Whoever works the switch has to see whether it is on or off. Please design the fixed plate behind the rotating pointer that shows the two positions.

It lies on the flat nose of the mechanism housing, inside a window in the hood. The window is 23.4 mm wide and 28.4 mm high, with 1 mm corners, centred on the handle's hub. The hub passes through and turns; it is 12.7 mm in diameter there. The pointer's rear face runs 2.7 mm in front of the nose, is up to 18.6 mm across, and keeps the plate from falling out.

Seen from the front, the pointer's arrow stands at lower left, 45° below horizontal, for OFF. A quarter turn clockwise brings it to upper left for ON. Its tip is 12.6 mm from the centre.

The plate carries no load beyond light rubbing. It sits in a closed indoor cabinet and must stay readable for the life of the switch. Quantity: 30,000 a year.

The window and the pointer already hold this plate, so it needs no fixings. It is a rectangle of 23 × 28 mm with 0.8 mm corners, which leaves 0.2 mm all round. The window's straight sides stop it from turning with the hub.

At 2.5 mm thick it fills the space behind the pointer except for 0.2 mm, so it cannot climb out and the pointer does not drag on it. The central hole is 13.2 mm, about 0.25 mm clear of the hub all round.

The marks are a bar for ON at upper left and a ring for OFF at lower left, where the arrow's tip comes to rest. The ring is 4.6 mm across and reaches beyond the tip, so the arrow leaves part of it in view. Both are sunk 0.3 mm into the face. Injection moulding in PA6-GF30 V0 forms them in the cavity, so there is no printing to wear off and no second operation.

Apart from the hub's hole, the plate has no opening. A 4.4 mm hole near the ON mark, for instance, would show as a disc almost the size of the 4.6 mm OFF ring. At ON the arrow's tip would then stand between the bar and what can be read as OFF.

The part in OpenSCAD (millimetres):

```openscad
// Dial, seen from the front: x to the right, y up, z toward the viewer.
// The origin is on the hub's axis, 109 mm behind the housing's nose.

$fn = 96;

NOSE = 109;
SHAFT_D = 12.6;
DIAL_W = 23;
DIAL_H = 28;
DIAL_Y = 111.5;
CORNER_R = 0.8;
MARK_DEPTH = 0.3;
eps = 0.01;

module outline() {
    difference() {
        offset(r = CORNER_R)
            square([DIAL_W - 2 * CORNER_R, DIAL_H - 2 * CORNER_R], center = true);
        circle(d = SHAFT_D + 0.6);
    }
}

// marks for ON and OFF
module marks() {
    translate([-10.2, 8])
        square([1.2, 4.6]);
    translate([-8, -10.4])
        difference() {
            circle(r = 2.3);
            circle(r = 1.2);
        }
}

difference() {
    translate([0, 0, NOSE])
        linear_extrude(height = DIAL_Y - NOSE)
            outline();
    translate([0, 0, DIAL_Y - MARK_DEPTH])
        linear_extrude(height = MARK_DEPTH + eps)
            marks();
}
```
